Inside each ear of a plush kitten shows a pinkish, furry face, and this part provides it. The ear is a soft cup of 2 mm plush, the same shape left and right of its own centreline; measured up from its root, its inner walls are about 22 mm apart at 0.5 mm and 14 mm apart at 9 mm, and close near 15 mm, while the head bulges into the mouth with a radius of 29 mm and stands 2 mm up at the middle. It is sewn in by hand, must leave no gap that shows the ear's backing, and bears only a child's fingers; 600,000 a year.

A cup this small needs no shaped lining. A flat piece of pinkish plush, 2 mm thick, spans the mouth from wall to wall and hides the backing behind it. It is die-cut from the roll in one stroke, with no forming.

The outline follows the ear's inner walls, so the edge meets them all round and can be stitched there. The lower edge is hollowed to the head's 29 mm radius, 2 mm up at the middle, and runs straight at 0.5 mm near the corners. Without the hollow the lining would ride up on the head and buckle.

Because the ear is even about its centreline, so is the lining, and one cutter serves both ears.

The part in build123d (millimetres):

```python
"""Ear lining, lying flat: y runs up from the ear's root, x = 0 is the centreline, and z runs from the lining's back toward the ear's mouth. The ear itself is drawn upright, along z."""

import math
from bisect import bisect
from itertools import accumulate
from build123d import *

PLUSH = 2  # backing and pressed pile
UPRIGHT = Plane((0, 0, 0), x_dir=(0, 0, 1), z_dir=(0, 1, 0))  # rows run up: (z, x0, x1, y0, y1)
EAR = dict(at=UPRIGHT, rows=[(-6, -11, 10, -15, 15, 2), (3, -9, 9, -12.5, 12.5, 2), (9, -7, 8, -9.5, 9.5, 2), (13, -5, 6, -6.8, 6.8, 2), (15.5, -3.3, 4.3, -4.3, 4.3, 2), (16.8, -1.5, 2.5, -2.2, 2.2, 2)])
LINING_X = 0.5  # the lining's back, inside the ear's mouth


def section(x, y0, y1, z0, z1, n, mid):
    """24 points round the outline across X at x: y0 to y1 wide at height mid, z0 to z1 high. n: 2 an ellipse, 4 nearly square (above, below). Both halves lean in from mid by 2 degrees of draft."""
    y, half, points = (y0 + y1) / 2, (y1 - y0) / 2, []
    for way, high, power in ((1, z1 - mid, n[0]), (-1, z0 - mid, n[1])):
        lean = math.tan(math.radians(2)) * abs(high)
        turns = [k * math.pi / 200 for k in range(201)]
        rise = [abs(math.sin(t)) ** (2 / power) if 0 < k < 200 else 0 for k, t in enumerate(turns)]
        fine = [(y + way * (half - lean * r) * math.copysign(abs(math.cos(t)) ** (2 / power), math.cos(t)), mid + high * r) for t, r in zip(turns, rise)]
        run = [0, *accumulate(math.dist(a, b) for a, b in zip(fine, fine[1:]))]
        spots = [(bisect(run, s := run[-1] * k / 12) - 1, s) for k in range(12)]
        points += [Vector(x, *(a + (b - a) * (s - run[i]) / (run[i + 1] - run[i]) for a, b in zip(fine[i], fine[i + 1]))) for i, s in spots]
    return points[15:] + points[:15]


def domed(row, depth, tip):
    """Rows that close an end over depth, to a flat that is `tip` times as wide."""
    x, y0, y1, z0, z1, n, mid = row
    y = (y0 + y1) / 2
    return [(x + depth * (1 - math.sqrt(1 - f * f)), y + (y0 - y) * f, y + (y1 - y) * f, mid + (z0 - mid) * f, mid + (z1 - mid) * f, n, mid)
            for f in (tip, 0.2, 0.3, 0.4, 0.5, 0.6, 0.7, 0.8, 0.87, 0.93, 0.97, 0.99, 1) if f >= tip]


def even(rows):
    """Rows at even steps, on curves that pass through the given ones and never overshoot them."""
    flat = [(*r[:5], *(r[5] if isinstance(r[5], tuple) else (r[5], r[5])), r[6]) for r in rows]
    steps = [math.hypot(b[0] - a[0], max(abs(v - u) for u, v in zip(a[1:5], b[1:5]))) for a, b in zip(flat, flat[1:])]
    rates = [[(v - u) / h for u, v in zip(a, b)] for a, b, h in zip(flat, flat[1:], steps)]
    slopes = [rates[0], *([2 * p * q / (p + q) if p * q > 0 else 0 for p, q in zip(a, b)] for a, b in zip(rates, rates[1:])), rates[-1]]
    out, count = [], min(max(round(sum(steps) / 4), 16), 34)
    for i in range(count):
        s, k = i * sum(steps) / (count - 1), 0
        while k < len(steps) - 1 and s > steps[k]:
            s, k = s - steps[k], k + 1
        t, h = s / steps[k], steps[k]
        r = [(1 + 2 * t) * (1 - t) ** 2 * a + t * (1 - t) ** 2 * h * p + t * t * (3 - 2 * t) * b + t * t * (t - 1) * h * q
             for a, b, p, q in zip(flat[k], flat[k + 1], slopes[k], slopes[k + 1])]
        out.append((*r[:5], (r[5], r[6]), r[7]))
    return out


def body(rows, under=0.0, start=None, end=None, at=Plane.XY, tip=0.12):
    """A smooth solid along X through rows (x, y0, y1, z0, z1, n, mid), its surface lying `under` below the one that the rows give. start, end: the depth of a dome there."""
    rows = [(*r[:5], r[5] if len(r) > 5 else 2.3, r[6] if len(r) > 6 else (r[3] + r[4]) / 2) for r in rows]
    for way, depth in ((1, start), (-1, end)):
        first, *rest = rows[::way]
        rows = ((domed(first, way * depth, tip) if depth else [first]) + rest)[::way]
    grid, wires = [section(*r) for r in even(rows)], []
    for k, ring in enumerate(grid):
        before, after = grid[max(k - 1, 0)], grid[min(k + 1, len(grid) - 1)]
        points = [p - (ring[(j + 1) % 24] - ring[j - 1]).cross(after[j] - before[j]).normalized() * under for j, p in enumerate(ring)]
        if k in (0, len(grid) - 1):
            points = [Vector(sum(q.X for q in points) / 24, p.Y, p.Z) for p in points]
        wires.append(at * Wire([Edge.make_spline(points, periodic=True, parameters=list(range(25)))]))
    return Solid.make_loft(wires)


mouth = body(under=PLUSH, **EAR).intersect(Face.make_rect(60, 60, Plane.YZ.offset(LINING_X + PLUSH / 2)))
with BuildPart() as lining:
    with BuildSketch():
        add(Plane.YZ.offset(LINING_X + PLUSH / 2).to_local_coords(mouth.face()))
        with Locations((0, -27)):  # the root follows the head
            Circle(29, mode=Mode.SUBTRACT)
        split(bisect_by=Plane.XZ.offset(-0.5), keep=Keep.BOTTOM)
    extrude(amount=PLUSH)

result = lining.part
```
